Two of the four rotors of a 23.6 g indoor quadcopter turn anticlockwise, seen from above, and this propeller lifts 5.9 g on each of them in a hover, with about 11 g wanted at 50,000 rpm. It sits on a plain motor shaft, 0.8 mm thick, that stands 5 mm out of a 6 mm motor can; the torque peaks at 0.5 mN m, and the propeller must go on and come off by hand without ever rubbing on the can. Measured from the can's top on the shaft's axis, the cage leaves a free radius of 13.4 mm and a free height of 7 mm. The bench also handles a clockwise propeller of the same size, and the two must be told apart by eye. Production takes 200,000 a year.

At 50,000 rpm each blade, about 0.04 g centred 7 mm out, pulls on the hub with some 8 N. Over a root section of about 2 mm² that is 4 MPa, which moulded PA6 carries easily.

Three blades run out to 12.8 mm and leave 0.6 mm to the cage. They are widest at half radius, 6.3 mm in plan, and their angle falls from about 30 degrees near the hub to about 10 near the tip, because the tip moves faster. They are 0.7 mm thick at mid-chord so that the mould fills, and a gate on the hub feeds all three nearly alike.

The bore clears the shaft at 0.82 mm. Three flat lands around a 0.71 mm circle, 0.8 mm long, do the gripping, at an estimated 16 N still to be tested. A shoulder stops on the shaft's end and holds the stem 0.6 mm off the can, and the shaft shows through a 0.5 mm eye. A small raised dot under each blade marks the direction.

The model, in FreeCAD:

```python
"""Propeller B. z = 0 is the stem's lower end, 0.6 mm above the can's top."""

import math
import FreeCAD as App
import Part
from FreeCAD import Vector

DRAFT = 1
POD_SEAT_Z = 1.4
MOTOR_L = 15
SHAFT_OUT = 5
PROP_Z = POD_SEAT_Z + MOTOR_L + 0.6
STEM_D = 2.7
HUB_D = 4
HUB_Z = (2.7, 4.8)
HUB_BORE = 0.82
HUB_GRIP = (0.71, 0.8)  # three flat lands in the bore hold the 0.8 mm shaft with about 16 N: circle within them, length
HUB_STOP = POD_SEAT_Z + MOTOR_L + SHAFT_OUT - PROP_Z  # a shoulder lands on the shaft's end and keeps the stem off the can
HUB_EYE = 0.5  # the shaft's end shows through it
BLADES = 3
BLADE_T = 0.7  # thick enough to fill
BLADE_EDGE = 0.5
BLADE_CAMBER = 0.04
BLADE = [(1.2, 1.1, 4.3, -1.1, 3.3), (2.6, 1.3, 4.4, -2, 2.6), (4, 1.6, 4.4, -3, 1.7), (5.4, 1.7, 4.4, -3.9, 1.1),
         (6.8, 1.8, 4.3, -4.5, 0.9), (8.2, 1.9, 4.1, -4.1, 1.2), (9.6, 1.9, 3.8, -3.2, 1.8), (11, 1.7, 3.6, -2.2, 2.5),
         (12.2, 1.3, 3.4, -1.4, 2.9), (12.8, 0.6, 3.3, -0.6, 3.1)]
BLADE_DOT = (2, 0.9, 0.8)  # under each blade of propeller B: row, diameter, reach from the camber line


def lean(height, angle=DRAFT):
    return height * math.tan(math.radians(angle))


def camber_point(row, hand):
    """y and z of the middle of a blade's section."""
    _, lead_y, lead_z, trail_y, trail_z = row
    return hand * (lead_y + trail_y) / 2, (lead_z + trail_z) / 2 + BLADE_CAMBER * math.hypot(lead_y - trail_y, lead_z - trail_z)


def blade_section(row, hand):
    """A cambered section across the blade, with blunt edges."""
    r, lead_y, lead_z, trail_y, trail_z = row
    chord = math.hypot(lead_y - trail_y, lead_z - trail_z)
    y, z = camber_point(row, hand)
    thick = min(BLADE_T * chord / (lead_y - trail_y), 0.5 * chord)
    back, face = [(Vector(r, hand * lead_y, lead_z + way * BLADE_EDGE / 2),
                   Vector(r, y, z + way * thick / 2),
                   Vector(r, hand * trail_y, trail_z + way * BLADE_EDGE / 2)) for way in (1, -1)]
    return Part.Wire([
        Part.Arc(*back).toShape(),
        Part.LineSegment(back[2], face[2]).toShape(),
        Part.Arc(face[2], face[1], face[0]).toShape(),
        Part.LineSegment(face[0], back[0]).toShape(),
    ])


def around(shape):
    """Copies of a shape, one for each blade."""
    return [shape.rotated(Vector(0, 0, 0), Vector(0, 0, 1), i * 360 / BLADES) for i in range(BLADES)]


def propeller(hand):
    (low, top), (grip, grip_l), bore = HUB_Z, HUB_GRIP, HUB_BORE / 2

    blade = Part.makeLoft([blade_section(row, hand) for row in BLADE], True, False, False, 8)
    if hand > 0:
        row, d, reach = BLADE[BLADE_DOT[0]], *BLADE_DOT[1:]
        dot = Part.makeCone(d / 2, d / 2 - lean(reach, 10), reach,
                            Vector(row[0], *camber_point(row, hand)), Vector(0, 0, -1))
        blade = blade.fuse(dot)

    side = [Vector(x, 0, z) for x, z in (
        (HUB_EYE / 2, top), (HUB_EYE / 2, HUB_STOP), (bore, HUB_STOP), (bore, 0.3), (bore + 0.2, 0),
        (STEM_D / 2 - lean(low), 0), (STEM_D / 2, low), (HUB_D / 2, low), (HUB_D / 2, top - 0.2))]
    # the domed top starts level at the eye
    run, drop = side[-1].x - side[0].x, side[0].z - side[-1].z
    radius = (run ** 2 + drop ** 2) / (2 * drop)
    half = math.atan2(drop, run)
    middle = side[0] + Vector(radius * math.sin(half), 0, -radius * (1 - math.cos(half)))
    dome = Part.Arc(side[-1], middle, side[0]).toShape()
    profile = Part.Face(Part.Wire(Part.makePolygon(side).Edges + [dome]))
    hub = profile.revolve(Vector(0, 0, 0), Vector(0, 0, 1), 360)

    outline = [Vector(x, -bore, z) for x, z in (
        (grip / 2, HUB_STOP - grip_l), (bore + 0.1, HUB_STOP - grip_l - 0.4), (bore + 0.1, HUB_STOP), (grip / 2, HUB_STOP))]
    land = Part.Face(Part.makePolygon(outline + outline[:1])).extrude(Vector(0, 2 * bore, 0))

    return hub.multiFuse(around(blade)).multiFuse(around(land))


result = propeller(1)
Part.show(result)
```
